In a vacuum load lock, a wafer-cassette handler swivels about an upright post. The base holds the post and bolts to a fixed plate. Datum: drive-shaft axis and the plate's top face (z = 0); y points to the door.

- Plate: M5 threads at x = ±55, y = 27 and −34, 9 mm deep. Its front edge lies at y = 34.
- Post: at x = −123.5, y = −12. Its seat is 16.03 mm across and 22.5 mm long, under a shoulder at z = 28.
- The post brings 64 N m, tipping toward the door.
- The swivelling frame passes round the post up to z = 5.
- Crank and link sweep a 32 mm radius about the shaft. The link runs out toward the door, its underside at z = 10.5, and swings to x = −37.
- Keep behind y = 84.
- An M5 earthing point, reached from below.
- 0.01 mbar, 15 to 60 °C, alcohol wiping; no zinc or paint.
- 150 a year.

The base has to carry a tipping post 123.5 mm to one side and still leave the drive free in its middle. I mill it from 6061-T6 plate and bore the post's seat.

The body is 20 mm high. A window round the shaft clears the crank's sweep by 4 mm at the back. In front of it a pocket leaves a 9 mm floor, 1.5 mm under the link, which ties the two sides together.

The arm is cut away below z = 5.5, so the frame passes with 0.5 mm to spare. That leaves a section of 28 x 14.5 mm, which the post twists: 64 000 / (0.245 × 28 × 14.5²) = 44 MPa, or 77 MPa equivalent, against a yield of 240 MPa. The arm alone is too thin for the post's seat, so a 28 mm round boss rises to z = 28. Its 16 mm bore gives 0.03 mm of interference.

The screw heads are sunk 3.5 mm. The earthing thread sits at the left, in front of the plate's edge, where a screw can reach it.

The part in CadQuery (millimetres):

```python
"""Base."""

import cadquery as cq

PITCH = {3: 0.5, 4: 0.7, 5: 0.8, 6: 1}
CLEAR = {3: 3.4, 4: 4.5, 5: 5.5, 6: 6.6}
SPINDLE_Y, POST_X, POST_Y = -114, -123.5, -126
BASE_H, BASE_FLOOR, ARM_UNDER, ARM_FROM, ARM_R = 20, 9, 5.5, -82, 14
ARM_Y, ARM_TOP = POST_Y - SPINDLE_Y, 28
BASE_OUTLINE = [(62, 83), (-47, 83), (-47, 51, 10), (-88, ARM_Y + ARM_R, 10), (POST_X, ARM_Y + ARM_R), (POST_X, ARM_Y - ARM_R),
                (-85, ARM_Y - ARM_R, 10), (-55, -56, 10), (55, -56, 10), (73, -36, 10), (73, 2, 5), (62, 19, 10)]
BASE_POCKET = [(-41, 90), (-41, 30), (34, 30), (34, 49), (54, 49, 5.5), (54, 90)]
BASE_WINDOW = [(-41, 48, 5.5), (-41, -36, 5.5), (47, -36, 5.5), (47, 30, 5.5), (31, 48, 5.5)]
BASE_SCREWS, BASE_SINK = [(55, 27), (-55, 27), (55, -34), (-55, -34)], 3.5
SPARE_HOLE, EARTH_SCREW = (41.5, 43), (-48, 42)
POST_SEAT = 16


def outline(corners):
    """A polygon, rounded at the corners that have a radius."""
    shape = cq.Sketch().polygon([c[:2] for c in corners + corners[:1]])
    for u, v, radius in (c for c in corners if len(c) == 3):
        shape = shape.reset().vertices(cq.selectors.NearestToPointSelector((u, v, 0))).fillet(radius)
    return shape.reset()


def tapped(mouths, d, screw_depth):
    """Blind threads, with room for the tap's lead and the drill beyond it."""
    drill, depth = d - PITCH[d], screw_depth + 3.2 * PITCH[d]
    return mouths.cboreHole(drill, d, screw_depth + 1.6 * PITCH[d], depth)


top = cq.Workplane("XY", origin=(0, 0, BASE_H))

base = (
    cq.Workplane("XY")
    .placeSketch(outline(BASE_OUTLINE))
    .extrude(BASE_H)
    .cut(cq.Workplane("XY").placeSketch(outline(BASE_WINDOW)).extrude(BASE_H))
    .union(cq.Workplane("XY").moveTo(POST_X, ARM_Y).circle(ARM_R).extrude(ARM_TOP))
)

# room for the link
base = base.cut(
    cq.Workplane("XY", origin=(0, 0, BASE_FLOOR)).placeSketch(outline(BASE_POCKET)).extrude(BASE_H)
)

# the swivelling frame passes under the arm
arm_end = POST_X - ARM_R - 1
base = base.cut(
    cq.Workplane("XY", origin=(arm_end, -60, 0)).box(ARM_FROM - arm_end, 120, ARM_UNDER, centered=False)
)

base = base.faces(">Z").workplane(origin=(POST_X, ARM_Y, ARM_TOP)).hole(POST_SEAT)
base = base.copyWorkplane(top).pushPoints(BASE_SCREWS).cboreHole(CLEAR[5], 10, BASE_SINK)
base = tapped(base.copyWorkplane(top).pushPoints([SPARE_HOLE]), 5, 9)
base = tapped(base.faces("<Z").workplane(origin=(*EARTH_SCREW, 0)), 5, 9)

result = base
```
